The gripper's sliding fork hangs on two upright legs of 50 mm square stainless tube, with their inner faces 380 apart. This crosspiece joins them near the top, and takes the push of the air cylinder that moves the fork. Take the cylinder's axis as datum; it meets the crosspiece in the middle.

The cylinder's rod ends flat against the near side, with an M12 thread inside. It pushes or pulls with up to 1,180 N. An energy chain ends on top: its bracket has two screw holes, 68 apart, 1.5 from the middle toward the cylinder. A hose clip with one M5 screw goes on the far side, 22 to the side and 12 below the axis. The legs end 25 above the axis. Splashes and washing are normal. 500 a year.

The crosspiece is cut from 304 box section, 50 x 50 x 5 mm, sawn to 380 mm and welded between the legs. With the same outside size as the legs it lies flush with them in front, behind and on top.

An M12 screw from inside the section holds the rod. The near wall has a 13.5 mm hole for it, and the far wall a 20 mm hole in line, through which the 18 mm screw head and the key go in.

Taken as a beam on two supports, 1,180 N in the middle of 380 mm gives 112 N m. On the full section that is 9 MPa, and with both holes taken out about 13 MPa.

The 5 mm wall also takes M5 threads directly: two on top for the chain's bracket, and one on the far side for the hose clip. A jig places all the holes.

An 8 mm hole through the bottom wall drains the crosspiece. The legs close its ends, and without this drain, water that gets in through the 20 mm hole would stand up to 10 mm deep, below that hole's edge. The drain is in the middle of the wall's length and width, where the cylinder's push causes no bending stress.

The part in FreeCAD (millimetres):

```python
"""Carriage tie."""

import math
import FreeCAD as App
import Part
from FreeCAD import Vector

CLEAR = {4: 4.5, 5: 5.5, 6: 6.6, 8: 9, 10: 11, 12: 13.5, 16: 17.5, 20: 22}
DISTRIBUTOR_H = 48
BEAM = 50
BEAM_WALL = 5
BEAM_X = (-700, 530)
BEAM_Y = 215
HOSE_CLIP_AT = (22, 0, 10)
CHAIN_PITCH = 52
CHAIN_W = 50
CHAIN_X = 255
CHAIN_FOOT = 25
CHAIN_ANGLES = [90] * 2 + list(range(80, -81, -20)) + [-85, -88, -90, -92, -93, -93]


def polar(length, angle, centre=(0, 0)):
    return centre[0] + length * math.cos(math.radians(angle)), centre[1] + length * math.sin(math.radians(angle))


def drilled(point, out, d, depth):
    """A drilled through hole. Its place is its mouth, with out pointing out of the metal."""
    return Part.makeCylinder(d / 2, depth + 2, point - out * (depth + 1), out)


CHAIN_SCREW_Y = CHAIN_W / 2 + 9
LEG_X = BEAM_X[1] + BEAM / 2
TIE_L = 2 * BEAM_Y - BEAM
CHAIN_PIVOTS = [(CHAIN_X, CHAIN_FOOT - DISTRIBUTOR_H)]
for chain_angle in CHAIN_ANGLES:
    CHAIN_PIVOTS.append(polar(CHAIN_PITCH, chain_angle, CHAIN_PIVOTS[-1]))
TIE_CLIP_DROP = 12
TIE_HOLES = [drilled(Vector(0, BEAM / 2, 0), Vector(0, 1, 0), CLEAR[12], BEAM_WALL),
             drilled(Vector(0, -BEAM / 2, 0), Vector(0, -1, 0), 20, BEAM_WALL),
             drilled(Vector(-HOSE_CLIP_AT[0], -BEAM / 2, -TIE_CLIP_DROP), Vector(0, -1, 0), 5, BEAM_WALL),
             *[drilled(Vector(j * CHAIN_SCREW_Y, LEG_X - CHAIN_PIVOTS[-1][0], BEAM / 2), Vector(0, 0, 1), 5, BEAM_WALL)
               for j in (-1, 1)],
             drilled(Vector(0, 0, -BEAM / 2), Vector(0, 0, -1), 8, BEAM_WALL)]  # the last one drains the section


def rounded_bar(size, radius, start, end):
    bar = Part.makeBox(end - start, size, size, Vector(start, -size / 2, -size / 2))
    return bar.makeFillet(radius, [e for e in bar.Edges if e.BoundBox.XLength > 1])


def box_section(size, wall, start, end):
    return rounded_bar(size, wall + 1, start, end).cut(rounded_bar(size - 2 * wall, 1, start, end))


blank = box_section(BEAM, BEAM_WALL, -TIE_L / 2, TIE_L / 2)

result = blank.cut(TIE_HOLES)
Part.show(result)
```
